- Covers the operating end of a welding supply: it hides fastener heads and gives a face that wipes clean.
- Datum: centre of the painted steel front panel, x to the right, z up. The panel is flat over 202 x 252 mm and curves away beyond that.
- Display opening 154 x 86 mm, centred at (0, 52). The display's face stands 0.5 mm proud of the panel and should end up flush.
- Switch opening 12.9 mm wide and 19.2 mm high, centred at (68, -77). The switch's flange is 15 x 21 mm and lies on top.
- Flush stud heads to hide: M3 at x = ±81, z = 4 and 100; M4 at (48, -105).
- No mechanical load; fingers, dust and mild cleaner.
- 200 a year.

This is a skin, so it is cut from self-adhesive PET film. Film 0.5 mm thick brings the surface level with the display's face. At 200 a year, laser cutting follows the outline directly and needs no cutting die.

The sheet is 176 x 226 mm. It reaches 7 mm beyond the centres of the upper studs and 8 mm below the earth stud, so all five heads are covered. It also stays 13 mm inside the panel's flat area on every side, where the bends cannot lift its edge. Corners of 3 mm radius are harder to peel than sharp ones.

Both openings match those in the panel. The display's opening has an 11 mm border of film at either side. The switch's flange overlaps its opening by about 1 mm all round and holds the film's edge down there.

CAD program (CadQuery, mm):

```python
"""Fascia. The brief's datum, the centre of the panel's face, lies at (400, 102, 127) here; the brief's x runs along y, and the film's thickness along x."""

import cadquery as cq

CASE_L = 400
CASE_W = 204
CASE_H = 254
FASCIA, FASCIA_T = (176, 226), 0.5  # self-adhesive film
DISPLAY_WINDOW, DISPLAY_Z = (154, 86), 179
ROCKER_AT = (170, 50)
ROCKER_HOLE = (12.9, 19.2)


def front_openings():
    window = (
        cq.Workplane("YZ", origin=(CASE_L, CASE_W / 2, DISPLAY_Z))
        .rect(*DISPLAY_WINDOW)
        .extrude(FASCIA_T)
        .edges("|X")
        .fillet(1)
    )
    rocker = cq.Workplane("YZ", origin=(CASE_L, *ROCKER_AT)).rect(*ROCKER_HOLE).extrude(FASCIA_T)
    return window, rocker


piece = (
    cq.Workplane("YZ", origin=(CASE_L, CASE_W / 2, CASE_H / 2))
    .rect(*FASCIA)
    .extrude(FASCIA_T)
    .edges("|X")
    .fillet(3)
)
for opening in front_openings():
    piece = piece.cut(opening)

result = piece
```
